A small racing quadcopter carries its control board, with a motion sensor on it, on three plastic posts. This part sits between board and post and keeps motor vibration, roughly 570 to 1,170 Hz, from passing straight across.

- Post: 2.9 mm across at its foot, 2.8 mm at its top, rising 2.6 mm from a pad 5.2 mm across. One pad has a flat 2.2 mm from the post's axis, and a socket on the board begins 2.7 mm from that axis.
- Board: 0.8 mm thick, 3.5 mm hole, underside 0.8 mm above the pad.
- Above: a screw flange 3.6 mm across, or a wider foot, comes down flush with the post's top.
- Crash load: about 1 N in any direction.
- It must stay in the board while the board is lowered over the posts, and must not rattle.
- 6,000 a year.

The board must float yet never touch the post or rattle, so a soft sleeve with a groove for the board's edge does the job. Silicone, moulded in a press, gives that shape in one step.

The groove is 3.5 mm across and 0.8 mm wide, matching the hole and the board. The flanges are 4.4 mm across and overlap the board by 0.45 mm all round: enough to hold it during assembly, yet small enough to push through the hole and strip from a mould. They also end level with the flat on the cut pad, clear of the socket.

The 2.7 mm bore stretches over the post, and the 0.4 mm wall is squeezed into the 0.3 mm between post and board. The free height is 3.0 mm against 2.6 mm of room, so tightening the screw squeezes each flange by 0.2 mm and takes up all play. The outer corners are rounded by 0.35 mm. How much vibration it stops must be measured.

The model, in CadQuery:

```python
"""Grommet. At its free size; the origin is on the frame's pad."""

import cadquery as cq

BAR_TOP = 12.4
POST_TOP = 15
BOARD_LOW = 13.2
BOARD_THICK = 0.8
BOARD_TOP = BOARD_LOW + BOARD_THICK
BOARD_HOLE = 3.5
GROMMET_D = 4.4
GROMMET_BORE = 2.7  # stretched over its post
GROMMET_SQUEEZE = 0.2  # of each flange, once the screw is down on the post

low, high = BOARD_LOW - BAR_TOP, BOARD_TOP - BAR_TOP
groove = (
    cq.Workplane("XY", origin=(0, 0, low))
    .circle(GROMMET_D)
    .circle(BOARD_HOLE / 2)
    .extrude(high - low)
)
grommet = (
    cq.Workplane("XY", origin=(0, 0, -GROMMET_SQUEEZE))
    .circle(GROMMET_D / 2)
    .circle(GROMMET_BORE / 2)
    .extrude(POST_TOP - BAR_TOP + 2 * GROMMET_SQUEEZE)
    .edges(cq.selectors.RadiusNthSelector(-1))
    .fillet(0.35)
    .cut(groove)
)

result = grommet
```
